Design the plate that holds a worm gearbox against the side of a welding positioner and lets its pinion be set into mesh. The datum is the gearbox's output axis, y rearward and z up. The gearbox has an 80 mm spigot 4 mm high, a 45 mm hub standing 7 mm out, and four M8 threads, 14 deep, on a 95 mm circle at 45°. Its case reaches down to z −72. A pinion shaft with a 36 mm shoulder passes through towards the machine. The flat steel side plate behind has M8 threads at y ±63, z 114.4 and −81.6, for screws with 16 mm washers. The mesh needs 2 mm of vertical adjustment each way, by two M8 jack screws that push up at y ±39 from a block whose top is at z −102.6. Tooth force reaches 8.2 kN, mostly horizontal, and pushes the pinion down with up to 4.9 kN. Quantity: 400 a year.

The plate must fix the gearbox exactly to itself and loosely to the machine. It is S235, 15 mm thick and 155 x 217 mm, laser cut and then milled where fit matters.

The gearbox's spigot sits in a milled 80 mm seat 5 mm deep, with a 52 mm hole beyond it for hub and shaft. Its four screws come from behind and are countersunk, because that face lies flat on the side plate. The 15 mm thickness leaves 8.5 mm of steel between countersink and seat where they overlap.

Four vertical slots, 9 x 13 mm, let the M8 screws shift 2.5 mm up or down. The lower two lie at z −82.6, 1 mm below the threads that the brief gives. At z −81.6 the gearbox's case would meet the lower screws' washers after 1.6 mm on the way down, 0.4 mm short of the need; at z −82.6 the washers leave it 2.6 mm. The side plate's designer is asked to move the two lower threads down by the same 1 mm, to z −82.6; without that, the slots would stop the plate after 1.5 mm. The plate's lower edge lies at z −92.6, which leaves 3.5 mm of steel below the slots. The edge is straight and lies 10 mm above the jack screws' block. The screws bear on it and carry the 4.9 kN that tries to push the pinion out of mesh, so the clamped slots don't have to hold it alone.

The model, in build123d:

```python
"""Gearbox plate. Its origin lies on the gearbox's output axis, at the side plate; X runs rearward, Y up and Z out to the gearbox."""

from collections import namedtuple
from math import cos, radians, sin, sqrt
from build123d import *

def polar(radius, angle):
    return radius * cos(radians(angle)), radius * sin(radians(angle))


def ring_of(radius, count, start=0):
    return [polar(radius, start + 360 * k / count) for k in range(count)]


def corners(half_x, half_y, x=0, y=0):
    return [(x + i * half_x, y + j * half_y) for i in (-1, 1) for j in (-1, 1)]


AXIS_Z = 502
CLEAR = {3: 3.4, 4: 4.5, 5: 5.5, 6: 6.6, 8: 9, 10: 11, 12: 13.5}
SUNK_HEAD = 2.24  # ISO 10642 head diameter over thread diameter
LEAD_IN = 0.5
MODULE = 3
TILT_PINION_TEETH = 18
SECTOR_TEETH = 162
TILT_CENTRES = MODULE * (SECTOR_TEETH + TILT_PINION_TEETH) / 2
TILT_PINION_Y = 75
TILT_PINION_Z = AXIS_Z - sqrt(TILT_CENTRES**2 - TILT_PINION_Y**2)
Gearbox = namedtuple("Gearbox", "centres half top width hub spigot circle neck flange holes cap wheel_r")
TILT_BOX = Gearbox(63, 72, 102, 98, 112, 80, 95, 95, 104, 42, 48, 50)
SEAT_DEPTH, HUB_HOLE_D = 5, 52
MOUNT_L, MOUNT_H, MOUNT_T, MOUNT_R, MOUNT_Z = 155, 217, 15, 10, 258.5
MOUNT_SCREWS = corners(63, 98.5, TILT_PINION_Y, MOUNT_Z)  # the lower washers lie 2.6 below the gearbox's case, which must come down 2
MOUNT_SLOT = 13
DOWN = (Align.CENTER, Align.CENTER, Align.MAX)


def face_at(origin, normal, x_dir=None):
    return Plane(origin=origin, x_dir=x_dir, z_dir=normal)


def top(z):
    return Plane.XY.offset(z)


def holes(points, d, plane=Plane.XY, depth=None):
    with Locations(plane), Locations(*points):
        if depth:
            Cylinder(d / 2, depth, align=DOWN, mode=Mode.SUBTRACT)
        else:
            Hole(d / 2)


def coned(points, d, mouth, plane):
    with Locations(plane), Locations(*points):
        Cone(d / 2, mouth / 2, (mouth - d) / 2, align=DOWN, mode=Mode.SUBTRACT)


def countersunk(points, size, plane):
    holes(points, CLEAR[size], plane)
    coned(points, CLEAR[size], SUNK_HEAD * size, plane)


def spigot_seat(points, box, plane):
    holes(points, HUB_HOLE_D, plane)
    holes(points, box.spigot, plane, SEAT_DEPTH)
    coned(points, box.spigot, box.spigot + 2 * LEAD_IN, plane)


def under(z=0):
    """The underside at z; its second coordinate runs against y."""
    return face_at((0, 0, z), (0, 0, -1), (1, 0, 0))


with BuildPart() as part:
    with BuildSketch():
        with Locations((0, MOUNT_Z - TILT_PINION_Z)):
            RectangleRounded(MOUNT_L, MOUNT_H, MOUNT_R)
        with Locations(*((y - TILT_PINION_Y, z - TILT_PINION_Z) for y, z in MOUNT_SCREWS)):
            SlotOverall(MOUNT_SLOT, CLEAR[8], rotation=90, mode=Mode.SUBTRACT)
    extrude(amount=MOUNT_T)
    spigot_seat([(0, 0)], TILT_BOX, top(MOUNT_T))
    countersunk(ring_of(TILT_BOX.circle / 2, 4, 45), 8, under())

result = part.part
```
